The rotor of a small underwater thruster needs a shaft. Measure z forward along the axis, in mm.

A magnet bell is bonded on it from z 4 to 8.15. The impeller is screwed to the bell itself, so the shaft carries no drive torque. Behind the bell's aft face there is a recess 5.4 across and 2 deep for whatever holds the bell on.

The shaft runs in two plastic bushes, at z 8.25 to 13.25 and 21.75 to 26.75. Their 3 mm bore closes by up to 0.07 when they are pressed in, and water must still get between. Ahead of the front bush come a 0.5 thick M3 washer and a DIN 6799 clip, size 2.3 and 0.6 thick, whose aft face is at z 27.5.

Going astern, the impeller pulls aft with up to about 1 N. 3,000 rpm in chlorinated water, and the rotor must come apart from the bushes for repair. 100,000 a year.

At 100,000 a year a plain pin with a head is best headed from wire in one blow, and 316 withstands pool water.

The diameter follows from the bushes. A pressed bore can shrink to 2.93 mm, so 2.86 leaves 0.07 for the water film.

The head, 4.8 across and 1.2 high, bears on the bell's aft face and fits the recess. When the robot backs, the bell pushes against the head, so the thrust does not rely on the glue.

At the other end a groove is rolled in for the clip: 2.34 across and 0.65 wide, from z 27.5. The clip's 2.3 bore grips it. About 2 mm of shaft remains beyond the groove to back the clip, and the tip is chamfered so that it enters the bushes easily.

CAD program (FreeCAD, mm):

```python
"""Rotor shaft."""

import FreeCAD as App
import Part
from FreeCAD import Vector

BELL_Z = (4, 20.5)
SHAFT_D, SHAFT_END, CLIP_Z = 2.86, 30.2, 27.5
SHAFT_HEAD, CLIP = (4.8, 1.2), (2.3, 6, 0.6)  # DIN 6799 2.3: bore, outside, thickness
CLIP_GROOVE = 2.34  # as deep as a groove can be rolled

r, head = SHAFT_D / 2, BELL_Z[0] - SHAFT_HEAD[1]
points = [(0, head), (SHAFT_HEAD[0] / 2 - 0.3, head), (SHAFT_HEAD[0] / 2, head + 0.3),
          (SHAFT_HEAD[0] / 2, BELL_Z[0]), (r, BELL_Z[0]), (r, CLIP_Z), (CLIP_GROOVE / 2, CLIP_Z),
          (CLIP_GROOVE / 2, CLIP_Z + CLIP[2] + 0.05), (r, CLIP_Z + CLIP[2] + 0.05),
          (r, SHAFT_END - 0.4), (r - 0.3, SHAFT_END), (0, SHAFT_END), (0, head)]
profile = Part.Face(Part.makePolygon([Vector(x, 0, z) for x, z in points]))
shaft = profile.revolve(Vector(0, 0, 0), Vector(0, 0, 1), 360)

result = shaft
Part.show(result)
```
